Two floor wheels of a toy robot share one driven shaft. Positions are from the toy's middle, plus to the left.

- Bushes: acetal, 2.2 mm bore, from 19 to 27.5 and from −24.5 to −27.5.
- Gear: nylon, 2.37 mm bore, to sit from 4.1 to 8.9. It goes on from the left and must stop there by itself. The case floor lies at 3.1.
- Wheels: acetal, blind 1.97 mm bores from 27.75 to 33 on either side; tyre centres at 31.2.
- Neither gear nor wheels may slip.
- Torque: 21 mN m in use, 100 at most.
- Weight and a pressing hand: up to 26 N on each tyre.
- Greased bushes, dry rooms; 189 rpm.
- 100,000 a year.

Bending decides little: 26 N acts 3.7 mm outside the bush, which is 96 N mm, or 122 MPa in a 2 mm shaft. Torsion at 100 mN m adds 64 MPa. So 2 mm steel is ample, and it fits the bushes as drawn wire.

The gear needs more thought. If its seat were also 2 mm, the knurl for the left wheel would ream its bore on the way in. I raise the seat to 2.4 mm and end it at a collar, 3.2 across and 0.7 long, which sets the gear's place.

Turning those steps from bar would mean cutting away most of 66 mm. Heading gathers them from the wire instead. They take about 9 mm of it, over four diameters, too much for one blow, so there are two. The seats are then knurled, and the axle is hardened and plated. A smooth seat would press on the gear's moist nylon with about 9 MPa, which at a friction of 0.2 holds some 75 mN m, a quarter short of the 100, and less as the nylon creeps. So the knurls have ridges 0.05 mm high that run along the axle and bite into the bores: 2.1 mm across from 28.25 to 32.5 on either side, and 2.5 mm across from 4.6 to 8.9. At 100 mN m they press on the nylon with 11 MPa, and on the acetal with 15 if one wheel takes it all, which both bear. The outer two must stay under 2.2 mm with their plating, because they pass through the bushes. Both ends have 0.3 mm chamfers to enter the wheels.

The part in FreeCAD (millimetres):

```python
"""Axle."""

import math

import FreeCAD as App
import Part
from FreeCAD import Vector

AXLE_D = 2
AXLE_HALF = 33
AXLE_POINT = 0.3
GEAR_SEAT_D = 2.4
COLLAR_D = 3.2
COLLAR = 0.7
AXLE_GEAR_FOOT, AXLE_GEAR_WIDE = 4.1, 4.8
AXLE_GEAR_TOP = AXLE_GEAR_FOOT + AXLE_GEAR_WIDE
WHEEL_HUB = 27.75
KNURL = 0.05  # height of the ridges; the outer ones must pass through the 2.2 mm bushes
# Under the wheels and the gear: diameter of the seat, ridges, from, to
KNURLS = [(AXLE_D, 30, 0.5 - AXLE_HALF, -WHEEL_HUB - 0.5), (GEAR_SEAT_D, 36, AXLE_GEAR_FOOT + 0.5, AXLE_GEAR_TOP), (AXLE_D, 30, WHEEL_HUB + 0.5, AXLE_HALF - 0.5)]
AXLE_PROFILE = [(0, -AXLE_HALF), (AXLE_D / 2 - AXLE_POINT, -AXLE_HALF), (AXLE_D / 2, AXLE_POINT - AXLE_HALF), (AXLE_D / 2, AXLE_GEAR_FOOT - COLLAR), (COLLAR_D / 2, AXLE_GEAR_FOOT - COLLAR),
                (COLLAR_D / 2, AXLE_GEAR_FOOT), (GEAR_SEAT_D / 2, AXLE_GEAR_FOOT), (GEAR_SEAT_D / 2, AXLE_GEAR_TOP), (AXLE_D / 2, AXLE_GEAR_TOP + 0.4),
                (AXLE_D / 2, AXLE_HALF - AXLE_POINT), (AXLE_D / 2 - AXLE_POINT, AXLE_HALF), (0, AXLE_HALF)]

profile = [Vector(x, 0, z) for x, z in AXLE_PROFILE]
part = Part.Face(Part.makePolygon(profile + profile[:1])).revolve(Vector(0, 0, 0), Vector(0, 0, 1), 360)

for d, ridges, start, end in KNURLS:
    corners = []
    for k in range(2 * ridges):
        radius = d / 2 + KNURL * (-1) ** k
        angle = math.pi * k / ridges
        corners.append(Vector(radius * math.cos(angle), radius * math.sin(angle), start))
    knurl = Part.Face(Part.makePolygon(corners + corners[:1])).extrude(Vector(0, 0, end - start))
    part = part.fuse(knurl).removeSplitter()

result = part
Part.show(result)
```
